Under each foot of a humanoid robot that walks on dry indoor floors goes a sole that grips and softens the step; 100 are needed a year. The foot's flat aluminium underside reaches from 68 mm behind the ankle axis to 177 mm ahead of it and is 83 mm wide at the widest place, about 110 mm ahead, but four open pockets leave only about 9,600 mm² of it to bear on. One foot takes up to 1,550 N at landing, and the sole may add no more than 8 mm to the robot's height.

The sole needs grip and a little give, and it wears, so it should be cheap to replace. Natural rubber sheet does all of this on dry floors.

At landing the pressure is 1,550 / 9,600 = 0.16 MPa. Rubber takes that with little squeeze, so the robot doesn't stand on a soft cushion that would blur its balance. A sheet of 6 mm stays within the height limit.

The outline follows the foot's edge exactly, so that the whole foot can carry weight and no lip catches when it swings. Both faces are flat and the outline is symmetric, so one piece serves the left and the right foot.

It is cut by laser from sheet, which needs no die for 100 a year, and glued to the foot without holes.

The model, in FreeCAD:

```python
"""Sole."""

import math
import FreeCAD as App
import Part
from FreeCAD import Vector

FOOT_PLAN = ((-68, -32, 28), (110, -42, 200), (177, -36, 34), (177, 36, 34), (110, 42, 200), (-68, 32, 28))
SOLE_THICK = 6


def outline(*corners):
    """A polygon of (u, v, corner radius)."""
    spots = [Vector(u, v, 0) for u, v, _ in corners]
    count = len(spots)
    ways = [(spots[(k + 1) % count] - spots[k]).normalize() for k in range(count)]
    turns = [ways[k - 1].getAngle(ways[k]) for k in range(count)]
    legs = [c[2] * math.tan(t / 2) for c, t in zip(corners, turns)]
    edges = []
    for k in range(count):
        before, after = ways[k - 1], ways[k]
        start, end = spots[k] + after * legs[k], spots[(k + 1) % count] - after * legs[(k + 1) % count]
        inward = (after - before).normalize()
        middle = spots[k] + inward * (legs[k] * math.tan(turns[k] / 4))
        edges.append(Part.Arc(spots[k] - before * legs[k], middle, start).toShape())
        edges.append(Part.LineSegment(start, end).toShape())
    return Part.Face(Part.Wire(edges))


result = outline(*FOOT_PLAN).extrude(Vector(0, 0, SOLE_THICK))
Part.show(result)
```
